This part closes the underside of a steel fibre cassette, which slides into a panel bay with little height to spare. Nothing may stand proud of its outer face.

Take the rear edge and the middle of the width as datum. The housing is 101 mm wide, and the back of its faceplate is 112 mm from the rear. The lid lies on two flanges, one along each side, with 1.2 mm of room below them, down to the level of the faceplate's lower edge. M2 x 4 countersunk screws, with heads 3.8 mm across, go into threaded collars at x = ±43, y = 26 and 86. The collars give 2 mm of thread, starting at the flange's face.

It carries no load beyond handling, and is not opened in the field. The shop has a turret punch, a brake and a powder line. We need 4,000 a year.

A flat plate is enough, and a turret punch makes it in one setting. I choose DC01 steel, 1.2 mm thick, which takes up all the room and leaves none for coating and tolerance. Three coats of about 0.07 mm, one under the flange and two on the lid, set its outer face some 0.2 mm lower, and the bay must have that to spare. With this sheet the M2 x 4 screw still reaches through the full 2 mm of thread.

The screw heads have to sink in. A 90 degree countersink 4.4 mm across over a 2.7 mm hole is 0.85 mm deep, about 70% of the sheet, so it can be coined without pushing through. The hole leaves 0.35 mm a side round the screw.

The plate is 101 mm wide and 111.5 mm long, so 0.5 mm stays free behind the faceplate. Corners have 1.5 mm radius. There are no threads, so it is powder coated all over without masking.

CAD program (CadQuery, mm):

```python
"""Lid."""

import cadquery as cq

SHEET = 1.2
WIDTH = 101
DEPTH = 112
CORNER_R = 1.5
LID_L = DEPTH - 0.5
LID_SCREWS = [(x, y) for x in (-43, 43) for y in (26, 86)]
LID_HOLE = 2.7
LID_SINK = 4.4

lid = (
    cq.Workplane("XY")
    .box(WIDTH, LID_L, SHEET, centered=(True, False, False))
    .edges("|Z")
    .fillet(CORNER_R)
    # seen from below, y runs the other way
    .faces("<Z")
    .workplane(origin=(0, 0, 0))
    .pushPoints([(x, -y) for x, y in LID_SCREWS])
    .cskHole(LID_HOLE, LID_SINK, 90)
)

result = lid
```
